A warehouse robot has an open slot all round its body for laser scanners. Short pillars carry the upper half across that slot.

- Datum: the top face of the lower steel plate, which is 3 mm thick and has a 12.3 mm hole for each pillar.
- The upper half rests on the pillars 41 mm above the datum. M8 threads enter from above by up to 14 mm.
- Load: up to 500 N, down or up (200 kg gross shared by eight pillars, doubled for uneven seating).
- Some pillars serve only as stud or earthing points; all are to be the same piece.
- A steel wall stands as close as 12 mm to the pillar's axis, and a welding torch must reach the foot.
- The pillar must stand square without a jig.
- Dry indoor use; 2,250 a year.

The pillar must set a height, stand square and take an M8 thread. That suits a piece turned from S235 bar, which welds readily to the plate.

A 12 mm spigot, 3 mm long, drops into the plate's hole and ends flush with its underside. The shoulder above it, 18 mm across, sets the pillar square and fixes the 41 mm height. With the wall 12 mm from the axis, a radius of 9 mm leaves 3 mm. That is room for a 2 mm fillet weld, but not for the torch, whose nozzle is some 15 mm wide or more. The pillars must therefore be welded to the plate before the wall is set in place.

Strength does not govern: 500 N on the ring round the thread, 204 mm², is 2.5 MPa. The diameter is there for the seat and the shoulder.

The 6.8 mm tapping hole runs right through, and the M8 thread is 16 mm deep, 2 mm more than the deepest stud. A 0.5 mm chamfer on the spigot leads it into the plate.

The part in CadQuery (millimetres):

```python
"""Core boss."""

import cadquery as cq

STEEL = 3
PLATE_Z = 181
SLOT_Z = PLATE_Z + STEEL
CORE_BOSS_D = 18
CORE_SPIGOT_D = 12
TRAY_Z = 225


def turned(profile):
    """Revolves a closed profile of (diameter, z) about z."""
    return (
        cq.Workplane("XZ")
        .polyline([(d / 2, z) for d, z in profile])
        .close()
        .revolve(360, (0, 0), (0, 1))
    )


CORE_BOSS_PROFILE = [
    (CORE_SPIGOT_D - 1, -STEEL),
    (CORE_SPIGOT_D, 0.5 - STEEL),
    (CORE_SPIGOT_D, 0),
    (CORE_BOSS_D, 0),
    (CORE_BOSS_D, TRAY_Z - SLOT_Z - 0.5),
    (CORE_BOSS_D - 1, TRAY_Z - SLOT_Z),
]


def closed(profile):
    """An outer profile, carried to the axis at both ends."""
    return [(0, profile[0][1]), *profile, (0, profile[-1][1])]


boss = (
    turned(closed(CORE_BOSS_PROFILE))
    .faces(">Z")
    .workplane(origin=(0, 0, TRAY_Z - SLOT_Z))
    .cboreHole(6.8, 8, 16)
)

result = boss
```
